- Cross-piece that joins two legs of a drone's landing gear into a ladder.
- Legs: parallel aluminium tubes, 19.05 mm outside and 1.5 mm wall, 134 mm between axes. The rung meets both at right angles.
- Datum: midway between the legs.
- When the skid drags on landing, the ladder racks. Each end of the rung then takes up to 12 N m in the ladder's plane, measured at the leg's axis.
- No more than 19 mm across, so that it stays within the legs' thickness.
- The joint must be rigid and free of rattle.
- Outdoors, with spray and mud.
- 8,000 a year.

A joint that takes bending and never rattles is a weld, so the rung is the same family of alloy as the legs, 6061-T6 tube.

I choose 15.875 mm outside with a 1.2 mm wall. Being narrower than the leg, it leaves a shoulder on each side for the fillet. The bending falls to nothing at mid-span, so at the leg's face it is 12 x 57.5 / 67 = 10.3 N m. Over a modulus of 189 mm³ that is 55 MPa, half of what the weld-softened metal bears.

The tube is sawn to 122 mm, then both ends are coped to the leg's 19.05 mm curve in a notching jig. At the outermost flanks the cope stops up to 0.7 mm short, which the weld fills. A 3 mm hole in the middle of one wall lets hot air out while the second end is closed. Otherwise it would blow through the molten bead.

CAD program (FreeCAD, mm):

```python
"""Rung."""

import FreeCAD as App
import Part
from FreeCAD import Vector

X = Vector(1, 0, 0)
Z = Vector(0, 0, 1)
LEG_Y = 67
LEG_D = 19.05
RUNG_D = 15.875
RUNG_WALL = 1.2


def tube(d, wall, x0, x1):
    outer = Part.makeCylinder(d / 2, x1 - x0, Vector(x0, 0, 0), X)
    inner = Part.makeCylinder(d / 2 - wall, x1 - x0, Vector(x0, 0, 0), X)
    return outer.cut(inner)


RUNG_HALF = LEG_Y - 6


def make_rung():
    rung = tube(RUNG_D, RUNG_WALL, -RUNG_HALF, RUNG_HALF)
    # the copes, and a vent for the welds
    bottom = -RUNG_D / 2 - 1  # the cutters start 1 mm below the tube
    cope = Part.makeCylinder(LEG_D / 2, RUNG_D + 2, Vector(LEG_Y, 0, bottom), Z)
    vent = Part.makeCylinder(3 / 2, 4 + 1, Vector(0, 0, bottom), Z)
    for cutter in (cope, cope.mirror(Vector(0, 0, 0), X), vent):
        rung = rung.cut(cutter)
    return rung.removeSplitter()


result = make_rung()
Part.show(result)
```
